This is the upper body of a small quadcopter. It shields a video unit and camera in crashes and must let 5.8 GHz radio through. Datum: middle of the motor pattern on the frame's underside; y aft, z up.

It stands at z 9 on four posts at (±10.75, -27) and (±10.75, 21), each with a 60 degree countersink 3.2 across. 2 mm thread-forming screws come up through them and end at z 13.

Inside:
- a 30 x 30 video board centred at y -3, from z 13.5 to 16.9, floating 1 mm every way and giving off 5 W;
- a camera hood 14.9 wide, which tilts and sweeps from y -43.2 at the front to z 27.6 at the top;
- a whip antenna from (y 15.5, z 19.7), 17.3 long, pointing aft and 18 degrees up.

Hood and antenna float with the board.

Outside, 65 mm propellers turn about (±48.75, ±37.5) between z 13 and 18. Below the nose another cover continues from z 9. Under the tail lies a third, 19 wide with its upper corners rounded to 4, which runs aft from y 22.6; its top is at z 12.2, and two ribs on it reach z 13.8. 12,000 a year.

Radio has to pass and crashes have to be survived, so this is polycarbonate, moulded with a 1.1 mm wall. The body is about 74 long and 29 wide, and stays clear of the propeller discs.

The video board is wider than the body, so it can't be enclosed. The foot therefore rises from z 9 to z 18 along the flanks, which leaves 1.1 mm over the board's cover for its 1 mm of float. At the back it rises again, to z 15, which is 1.2 mm over the tail cover's ribs. The mould parts along this stepped edge.

At the rear corner of the foot the edge rises from (y 24.3, z 9) to (y 25.7, z 13), which leaves a gap of nearly 0.2 mm to the tail cover's flank. With this edge 0.3 mm further aft, the wall would touch the flank near z 9.4.

The nose is open, 15.6 wide at the foot, right through the roof, so the hood can swing. The hood is only about 12 wide where it passes through the wall, which leaves room for its float. But at its steepest it stands 0.9 mm ahead of the nose's wall and 1.7 mm above the roof beside it, and with its float it even reaches y -44.2 and z 28.6. With a plain nose the camera would take the first blow of a crash. So a solid rail on each side of the opening stands out to y -44.8 and z 28.8. The rails lead the hood by at least 1.1 mm at every tilt, which is more than the float. They are about 1.7 mm thick, since they take the blow; a slight sink mark does no harm there. Below z 13 they slope back, and the mould's lower half forms that slope. At the foot they overhang the cover below by only 0.6 mm, so it needs no change. The rails may show at the sides of the picture, so look through the camera before the mould is cut. A fin that is open at the back lets the antenna out.

Each post ends in a 60 degree cone that centres itself in the countersink. Its pilot is 1.7 mm, 0.85 of the screw, so that the polycarbonate doesn't crack. The posts run up to the roof.

The cone is only 0.3 mm long, and the pilot is opened to 2.2 mm up to z 9.3, so the thread starts where the post leaves 1 mm round the screw. With a 0.6 mm cone and a plain pilot it would start in the cone's tip, which would be 2.4 across and leave only 0.2 mm round the screw, and could crack it. The screw still holds over 3.7 mm.

Air for the 5 W passes through two cheek intakes, a roof scoop, three slots in each shoulder and two rear vents.

The part in build123d (millimetres):

```python
"""Canopy."""

import functools
import math
from build123d import *

MOTOR_X = 48.75
STACK_Y = -3  # middle of the board stack
POST_X, POST_Y, POST_D = 10.75, 24, 4
SPLIT_Z = 9  # the canopy's foot
DRAFT = 1
LEAD_IN = 0.3
SPIGOT_PLAY = 0.1
CONE_SEAT, CONE_ANGLE, CONE_L = 3.2, 60, 0.3  # the posts end in cones, which sit in the countersinks of the posts below
CANOPY_WALL, CANOPY_EDGE = 1.1, 0.6
HULL = [(-42.7, 4), (-42, 13.5), (-36.3, 25.6), (-32, 26.6), (-16, 27), (-4, 25.6), (28.5, 17.8), (29.7, 15.7), (30, 4)]
HULL_FACETS = [
    [(10.4, -39, 9), (11.5, 21, 9), (10.2, -39, 22)],  # cheek
    [(9.1, -42.4, 9), (10.4, -39.5, 9), (9, -42, 13.5)],  # lower nose bevel
    [(9.1, -42, 13.5), (10.3, -39, 13.5), (8.9, -36.3, 25.6)],  # upper nose bevel
    [(8.4, -24, 26.8), (10.6, -26, 22), (10.4, -35, 22)],  # brow
    [(6.9, -14, 26.7), (8.3, 17, 19.2), (10.8, 22, 15.5)],  # haunch
    [(5.4, 28.5, 17.8), (11, 21.5, 15.3), (6.9, 17, 20.6)],  # tail bevel
    [(11.4, 23.5, 9), (6.8, 30.3, 9), (11.2, 23.3, 15)]]  # tail corner
SHOULDER = [(-15.4, 4), (-15, 26.3), (-12, 26.2), (-4, 25.2), (16, 20.4), (17.5, 4)]
SHOULDER_FACETS = [[(7.7, -14, 26.7), (13.1, -13, 20.9), (9, 17, 19.3)], [(13.2, -13, 18), (10.9, 17, 18), (13.1, -13, 22)]]
EAR = [(-26.2, 4), (-26, 17), (-23.4, 26.5), (-15, 26.6), (-11, 21), (-10.7, 4)]
EAR_FACETS = [
    [(8.3, -22, 26.5), (11.4, -22, 25.2), (8.1, -16, 26.6)],
    [(11.4, -22, 25.2), (13.6, -23, 22.4), (13.5, -17, 22.4)],
    [(13.7, -25, 16), (13.9, -13, 16), (13.55, -25, 22)],
    [(7.9, -15.8, 26.7), (13.5, -17.5, 22.6), (13.7, -12.5, 20)]]
EAR_TUCK = [(10.9, 13), (15, 19.5), (15, 4), (10.9, 4)]  # x, z
EAR_MOUTH = [(10.7, 17.8), (11.9, 17.8), (12.3, 18.6), (12.4, 22), (10.6, 22)]  # x, z: in front of the sill's end
EAR_THROAT = [(8.5, 14), (12.45, 14), (12.35, 22), (10.8, 23.9), (8.5, 24.9)]  # and behind it
EAR_MOUTH_Y = (-27, -25, -22)
SKIRT = [(-13.5, 4), (-13.2, 21.2), (13, 21.2), (14, 4)]
SKIRT_FACETS = [[(13.1, -13, 20.8), (8.9, 17, 19.3), (14.3, 4, 19)], [(13.9, -13, 18), (14.4, 4, 18), (13.8, -13, 21)], [(14.4, 4, 18), (10.5, 12, 18), (14.3, 3.9, 21)]]
SCOOP = [(-5, 16), (-4.3, 28.9), (11, 26), (23.6, 23.1), (26, 18), (26.1, 16)]
SCOOP_ROOM = [(-6, 15), (-5.8, 29.2), (11, 26), (26.4, 22.45), (26.6, 15)]
SCOOP_FACETS = [[(3.9, -4.5, 28.9), (5.3, -4, 25.5), (5.7, 22, 19.5)]]
FIN = [(8, 20), (9, 25.8), (20.5, 30.1), (21.5, 29.9), (25, 20)]
FIN_ROOM = [(8, 18), (9, 25.8), (25.8, 32.1), (26.2, 18)]
FIN_FACETS = [[(1.1, 21, 30), (1.1, 10.5, 26.4), (4.9, 23.5, 22.3)], [(4.6, 12, 22), (4.6, 24, 22), (4.8, 24, 18)]]
CANOPY_FOOT = [(-50, 0), (-50, SPLIT_Z), (-25.2, SPLIT_Z), (-24.9, 14.8), (-14, 18), (11, 18), (15.5, 17), (18.5, 13.5), (19.2, SPLIT_Z),
               (24.3, SPLIT_Z), (25.7, 13), (28.5, 15), (35, 15), (35, 0)]
NOSE_GAP = [(0, -46), (7.8, -46), (7.8, -32.3), (2.9, -27), (0, -27)]
RAIL = [(-41.2, 5), (-44.8, 13), (-39.1, 28.8), (-34, 28.8), (-27.5, 24), (-27.5, 5)]  # the gap parts it into two rails, which lead the camera's hood
RAIL_FACETS = [[(9.5, -42, 9), (9.5, -30, 9), (9.2, -42, 29)]]
GILL, GILL_AT, GILL_ANGLE, GILL_PITCH, GILLS = (5.2, 1), (9.2, -7.9), 58, 4.1, 3
TAIL_VENT = [(5.9, 10), (7, 8.6), (7.9, 10.5), (7.9, 15), (5.9, 17.5)]
VENT_RIM = [(6.8, 7.4), (8.6, 10.2), (8.6, 16.8), (5.9, 24.5), (5.9, 22.6), (8, 16.5), (8, 10.4), (6.8, 8.4)]
ROOF_PANEL, ROOF_PANEL_H = [(1.9, -23), (3.5, -22), (3.5, -16.5), (6, -13.5), (6, -9), (4.2, -9), (4.2, -12), (1.9, -14.5)], 0.25
POST_TOPS = (17.6, 14.6)
POST_PILOT, POST_PILOT_DEPTH = 1.7, 4.6  # 0.85 of the screw, so that polycarbonate doesn't crack
POST_RELIEF = 2.2  # clears the screw in the cone, whose wall is too thin for a thread
ON_FLOOR = (Align.CENTER, Align.CENTER, Align.MIN)
POSTS = [(side * POST_X, STACK_Y + end * POST_Y) for end in (-1, 1) for side in (1, -1)]


def both_sides(half):
    """A symmetric outline from its left half."""
    return [*half, *((-x, y) for x, y in reversed(half) if x)]


def outline(points, plane=Plane.XY, radius=0):
    """A polygon on a plane, facing along the plane's normal."""
    turn = sum(a[0] * b[1] - b[0] * a[1] for a, b in zip(points, [*points[1:], points[0]]))
    with BuildSketch(plane) as sketch:
        Polygon(*(points if turn > 0 else points[::-1]), align=None)
        if radius:
            fillet(sketch.vertices(), radius)
    return sketch.sketch


def level(z):
    return Plane.XY.offset(z)


def faceted(profile, facets, inset=0, edge=0):
    """A convex body, symmetric in x. With inset: the room inside a wall of that thickness."""
    with BuildPart() as body:
        with BuildSketch(Plane.YZ):
            add(outline(profile))
            if inset:
                offset(amount=-inset, kind=Kind.INTERSECTION)
        extrude(amount=MOTOR_X, both=True)
        for corners in facets:
            for side in (1, -1):
                a, b, c = (Vector(side * x, y, z) for x, y, z in corners)
                normal = (b - a).cross(c - a)
                split(bisect_by=Plane(a, z_dir=normal * math.copysign(1, normal.X * side)).offset(-inset), keep=Keep.BOTTOM)
        if edge:
            fillet(body.edges(), edge)
    return body.part


def turned(profile):
    """A body of revolution about z from (radius, z) corners."""
    with BuildPart() as body:
        revolve(outline(profile, Plane.XZ), Axis.Z)
    return body.part


@functools.cache
def canopy_skin():
    """The canopy's outside as one solid, running on below its foot."""
    with BuildPart() as ear:
        add(faceted(EAR, EAR_FACETS, edge=CANOPY_EDGE))
        add(both_ears(EAR_TUCK, EAR_MOUTH_Y[0], 0), mode=Mode.SUBTRACT)
    with BuildPart() as panels:
        add(faceted(HULL, HULL_FACETS, -ROOF_PANEL_H))
        with BuildSketch(level(HULL[6][1])):
            add(outline(ROOF_PANEL))
            add(outline(VENT_RIM))
            mirror(about=Plane.YZ)
        extrude(amount=POST_Y / 2, mode=Mode.INTERSECT)
    with BuildPart() as skin:
        for profile, facets in ((HULL, HULL_FACETS), (SHOULDER, SHOULDER_FACETS), (SKIRT, SKIRT_FACETS), (SCOOP, SCOOP_FACETS), (FIN, FIN_FACETS), (RAIL, RAIL_FACETS)):
            add(faceted(profile, facets, edge=CANOPY_EDGE))
        add(ear.part)
        add(panels.part)
    return skin.part


@functools.cache
def canopy_room():
    with BuildPart() as room:
        for profile, facets in ((HULL, HULL_FACETS), (SHOULDER, SHOULDER_FACETS), (SKIRT, SKIRT_FACETS), (EAR, EAR_FACETS), (SCOOP_ROOM, SCOOP_FACETS), (FIN_ROOM, FIN_FACETS)):
            add(faceted(profile, facets, CANOPY_WALL))
    return room.part


@functools.cache
def canopy_posts():
    """Four screw posts: domed outside the wall, and run up to the roof inside it."""
    with BuildPart() as ribs:
        with BuildSketch(level(SPLIT_Z)), Locations(*POSTS):
            Circle(POST_D / 2)
        extrude(amount=HULL[4][1] - SPLIT_Z, taper=-DRAFT)
        add(faceted(HULL, HULL_FACETS, CANOPY_WALL / 2), mode=Mode.INTERSECT)
    with BuildPart() as posts:
        for k, (x, y) in enumerate(POSTS):
            top = POST_TOPS[k // 2]
            with Locations((x, y)):
                add(turned([(0, SPLIT_Z), (POST_D / 2, SPLIT_Z), (POST_D / 2 - 0.1, top - 1), (POST_D / 2 - 1, top), (0, top)]))
        add(ribs.part)
    return posts.part


def both_ears(shape, front, rear):
    with BuildPart() as mouths:
        for side in (1, -1):
            extrude(outline([(side * x, z) for x, z in shape], Plane.XZ.offset(-rear)), rear - front)
    return mouths.part


@functools.cache
def make_canopy():
    with BuildPart() as canopy:
        add(canopy_skin())
        add(canopy_room(), mode=Mode.SUBTRACT)
        add(both_ears(EAR_MOUTH, *EAR_MOUTH_Y[:2]), mode=Mode.SUBTRACT)
        add(both_ears(EAR_THROAT, *EAR_MOUTH_Y[1:]), mode=Mode.SUBTRACT)
        extrude(outline(CANOPY_FOOT, Plane.YZ), MOTOR_X, both=True, mode=Mode.SUBTRACT)
        extrude(outline(both_sides(NOSE_GAP), level(SPLIT_Z - 1)), FIN[2][1] - SPLIT_Z, taper=0.6 * DRAFT, mode=Mode.SUBTRACT)
        with BuildSketch(level(CANOPY_FOOT[4][1] - 1)):
            with Locations(*((GILL_AT[0], GILL_AT[1] + k * GILL_PITCH) for k in range(GILLS))):
                SlotOverall(*GILL, rotation=GILL_ANGLE)
            add(outline(TAIL_VENT, radius=0.3))
            mirror(about=Plane.YZ)
        extrude(amount=POST_Y / 2, mode=Mode.SUBTRACT)
        add(canopy_posts())
        with Locations(*((x, y, SPLIT_Z - CONE_L) for x, y in POSTS)):
            root = (CONE_SEAT - SPIGOT_PLAY) / 2
            Cone(root - CONE_L * math.tan(math.radians(CONE_ANGLE / 2)), root, CONE_L, align=ON_FLOOR)
            Cone(POST_PILOT / 2 + 0.03, POST_PILOT / 2 - 0.03, CONE_L + POST_PILOT_DEPTH, align=ON_FLOOR, mode=Mode.SUBTRACT)
            Cone(POST_RELIEF / 2 + 0.01, POST_RELIEF / 2, CONE_L + LEAD_IN, align=ON_FLOOR, mode=Mode.SUBTRACT)
    return canopy.part


result = make_canopy()
```
